Needed: the large wheel of a 10:1 spur stage between a servo motor and a robot joint's pinion shaft. Levels are in mm along the shaft, from the shoulder where the wheel sits.
- Motor pinion: module 1.25, 12 teeth, shift +0.4, from level 0 to 16, at 82.5 centres.
- Shaft: ground to 20.04. Its key is 6 wide and 14 long, centred at level 8, and its top stands 12.5 from the axis.
- Torque: 45 N m continuous, 95 N m at peak, in both directions.
- Below level −1.5 another gear wheel turns and reaches under this one.
- A bearing begins at level 16.75.
- It runs in oil.
- 300 a year.

Ten times 12 gives 120 teeth, and a shift of −0.4 keeps the centres at 82.5. At peak the teeth carry 95/0.075 = 1.27 kN over 12 mm of width. They are hobbed in 16MnCr5 and case hardened.

The hub is 34 across and 16 long, and stands 2 beyond the teeth on either side. It nearly fills the room between shoulder and bearing, while the toothed disc stays 3.5 clear of the wheel below.

The bore is ground to 20. Its 0.04 of interference alone should hold over 100 N m, so the key is a second safeguard. The broached keyway reaches 12.8 from the axis and clears the key's top by 0.3.

The model, in CadQuery:

```python
"""Input wheel. Its axis is z, and the shoulder where it sits, level 0, lies at z = 155."""

import math
import cadquery as cq

LEAD = 0.5
PRESSURE_ANGLE = 20
BACKLASH = 0.04

MODULE, COUNT, SHIFT = 1.25, 120, -0.4
START, END = 157, 169  # the toothed rim
TIP = MODULE * (COUNT + 2 + 2 * SHIFT)
HUB, BORE = 34, 20
HUB_START, HUB_END = 155, END + 2
INPUT_KEYWAY = (6, 12.8)  # width, depth from the axis


def polar(r, angle):
    return r * math.cos(math.radians(angle)), r * math.sin(math.radians(angle))


def involute(angle):
    return math.tan(angle) - angle


def flank(module, count, shift, backlash):
    """An involute flank from root to tip: (radius, half the tooth's angle there)."""
    pressure, pitch_r = math.radians(PRESSURE_ANGLE), module * count / 2
    base, root, top = pitch_r * math.cos(pressure), pitch_r + module * (shift - 1.25), pitch_r + module * (shift + 1)
    half = (module * (math.pi / 2 + 2 * shift * math.tan(pressure)) - backlash) / (2 * pitch_r) + involute(pressure)
    radii = [root, root + 0.4 * (top - root), top]
    return [(r, math.degrees(half - involute(math.acos(base / r)))) for r in radii]


def toothed(height):
    """A bar with the gear's outline, with a tooth on x. Its tips stand just proud of the blank."""
    side = flank(MODULE, COUNT, SHIFT, BACKLASH)
    side[-1] = (side[-1][0] + 0.01, side[-1][1])
    step = 360 / COUNT
    outline = cq.Workplane("XY").moveTo(*polar(side[0][0], -side[0][1]))
    for k in range(COUNT):
        at = k * step
        rise, fall = ([polar(r, at + way * angle) for r, angle in side] for way in (-1, 1))
        outline = (
            outline.threePointArc(rise[1], rise[2])
            .threePointArc(polar(side[-1][0], at), fall[2])
            .threePointArc(fall[1], fall[0])
            .lineTo(*polar(side[0][0], at + step - side[0][1]))
        )
    return outline.close().extrude(height)


# A turned blank, with a chamfer on each square outer corner
hub = cq.Workplane("XY").workplane(offset=HUB_START).circle(HUB / 2).extrude(HUB_END - HUB_START)
bore = cq.Workplane("XY").circle(BORE / 2).extrude(2 * END)
blank = (
    cq.Workplane("XY")
    .workplane(offset=START)
    .circle(TIP / 2)
    .extrude(END - START)
    .edges("%CIRCLE")
    .chamfer(LEAD)
    .union(hub)
    .cut(bore)
    .faces("<Z or >Z")
    .edges()
    .chamfer(LEAD)
)

# Broached keyway
width, reach = INPUT_KEYWAY
keyway = cq.Workplane("XY").center(reach / 2, 0).rect(reach, width).extrude(2 * END)

result = blank.cut(keyway).intersect(toothed(2 * END))
```
